A toy quadcopter of up to 35 g stands on four of these, and may come down on just one, on hard floors and table tops. Each fits a round hole, 2.2 mm across, in the flat lower end of a motor pod; that end is 4.6 mm across and lies 4.4 mm above the ground, its floor is 1.2 mm thick, and above it the pod opens as a cone from 3.2 mm across, with motor leads from 7.3 mm above the ground. It must go in by hand from below and stay in through landings and stowing, when it passes through a 5.8 mm hole; 400,000 a year.

Silicone suits a foot that must cushion, grip a table and squeeze through its own hole. It is pressed in a mould that parts through the axis, so the undercut neck comes free without slides.

The pad is 3.6 mm across and 4.4 mm high, inside the pod's 4.6 mm end and well clear of the 5.8 mm hole. A 1 mm radius at the bottom lets it slide over an edge instead of catching.

The neck fills the 2.2 mm hole over the full 1.2 mm of floor. Above it a 2.9 mm collar holds the foot in. To pass the hole the collar has to shrink by 24 %, which silicone does easily, and its tapered tip, 1.8 mm across, starts it by hand. The tip ends 6.7 mm above the ground, below the leads.

The model, in CadQuery:

```python
"""Foot."""

import cadquery as cq

POD_END = 4.4
POD_FLOOR = 5.6
FOOT_D, FOOT_NECK, FOOT_COLLAR = 3.6, 2.2, 2.9


def make_foot():
    r, neck, collar = FOOT_D / 2, FOOT_NECK / 2, FOOT_COLLAR / 2
    return (
        cq.Workplane("XZ")
        .polyline([
            (0, 0),
            (r - 0.15, 0),
            (r, POD_END),
            (neck, POD_END),
            (neck, POD_FLOOR),
            (collar, POD_FLOOR),
            (collar, POD_FLOOR + 0.3),
            (neck - 0.2, POD_FLOOR + 1.1),
            (0, POD_FLOOR + 1.1),
        ])
        .close()
        .revolve(360, (0, 0, 0), (0, 1, 0))
        .edges("%CIRCLE")
        .edges("<Z")
        .fillet(1.0)
    )


result = make_foot()
```
